A parcel of up to 10 kg hangs on this pin under a drone, until a servo pulls the pin out. Measure along its axis from the tip, in the shut position.

Three bushes, each with a 4 mm bore and 4 mm long, begin at 0.5, 11.5 and 48.5. The parcel's ring hangs midway in the gap from 4.5 to 11.5. The last guide's rear face is at 52.5; behind it there is room for the pull.

The pull comes from a steel link, 2 mm thick, whose near face lies 4.7 mm to one side of the axis. Its eye is centred at 57.3 and must turn freely on a shoulder screw: shoulder 4 mm across and 6 long, M3 thread 7 long. 

Stroke 12.1 mm. Loads: 98 N across, twice that in a gust; 57 N of drag. It must re-enter the fork by itself. Wet and gritty; 800 a year.

The pin bends most when its tip has just left the front bush. The ring then hangs 5.5 mm from the next bush's centre, which makes 98 × 5.5 = 540 N mm. A 3.97 mm pin sees 88 MPa, or 176 in a gust that doubles the load. Stainless 303 bears both, and stands the wet. That diameter leaves 0.03 mm of play in the bushes.

I turn it from bar, 61.3 mm long overall. The tip tapers over 0.8 mm, so it finds the front bush again.

The rear end is a head, 11 mm across and 8 long, that takes the link. It starts 0.8 mm behind the last guide. A flat milled 4.6 mm from the axis gives the link a face to run beside. Under it a 4 mm seat goes down to 0.8 mm from the axis, followed by an M3 thread. The screw's 6 mm shoulder bottoms there and leaves the 2 mm link 0.2 mm free, so tightening cannot pinch it.

The model, in build123d:

```python
"""Release pin."""

import math
from functools import cache
from build123d import *

LEAD_IN = 0.4
PIN_BUSH = (5.5, 4, 4)
PIN_PLAY = 0.03
PIN_Y = -19
PIN_TIP = -37.5
PIN_HEAD, PIN_FLAT = (11, 8), 4.6
CRANK_R = 8
CRANK_SHUT = -145
CRANK_SWING = 90
LINK_L = 30
LINK_T = 2
LINK_PLAY = 0.1
LINK_SCREW = (4, 6, 7)  # shoulder across and long, length of the thread
PIN_D = PIN_BUSH[1] - PIN_PLAY
CRANK_ENDS = [(Rot(0, 0, a) * Pos(CRANK_R, 0)).position for a in (CRANK_SHUT, CRANK_SHUT + CRANK_SWING)]
PIN_SHUT, PIN_OPEN = (crank.X + math.sqrt(LINK_L**2 - (crank.Y - PIN_Y) ** 2) for crank in CRANK_ENDS)  # where the link holds the pin
LINK_SEAT = PIN_FLAT + LINK_T + 2 * LINK_PLAY - LINK_SCREW[1]
ON_FLOOR = (Align.CENTER, Align.CENTER, Align.MIN)


def facing(at, way):
    """A place whose z points that way."""
    return Plane(at, z_dir=way).location


def hole(at, way, d, depth, lead_in=0):
    with Locations(facing(at, way)):
        Cylinder(d / 2, depth, align=ON_FLOOR, mode=Mode.SUBTRACT)
        if lead_in:
            Cone(d / 2 + lead_in, d / 2 - lead_in, 2 * lead_in, align=ON_FLOOR, mode=Mode.SUBTRACT)


def turned(profile):
    """A solid of revolution about z from radii and heights."""
    with BuildPart() as part:
        with BuildSketch(Plane.XZ):
            Polygon((0, profile[-1][1]), *profile[::-1], (0, profile[0][1]), align=None)
        revolve(axis=Axis.Z)
    return part.part


def pin_profile():
    """Radius and height of the release pin's outline from its tip down; the link's screw crosses it at 0."""
    tip, head = PIN_SHUT - PIN_TIP, PIN_HEAD[1] / 2
    return [(PIN_D / 2 - LEAD_IN, tip), (PIN_D / 2, tip - 2 * LEAD_IN), (PIN_D / 2, head), (PIN_HEAD[0] / 2, head), (PIN_HEAD[0] / 2, -head)]


@cache
def make_release_pin():
    with BuildPart() as pin:
        add(turned(pin_profile()))
        split(bisect_by=Plane.YZ.offset(PIN_FLAT), keep=Keep.BOTTOM)
        hole((LINK_SEAT, 0, 0), (1, 0, 0), LINK_SCREW[0], PIN_FLAT)
        hole((LINK_SEAT, 0, 0), (-1, 0, 0), 3, PIN_HEAD[0])
    return pin.part


result = make_release_pin()
```
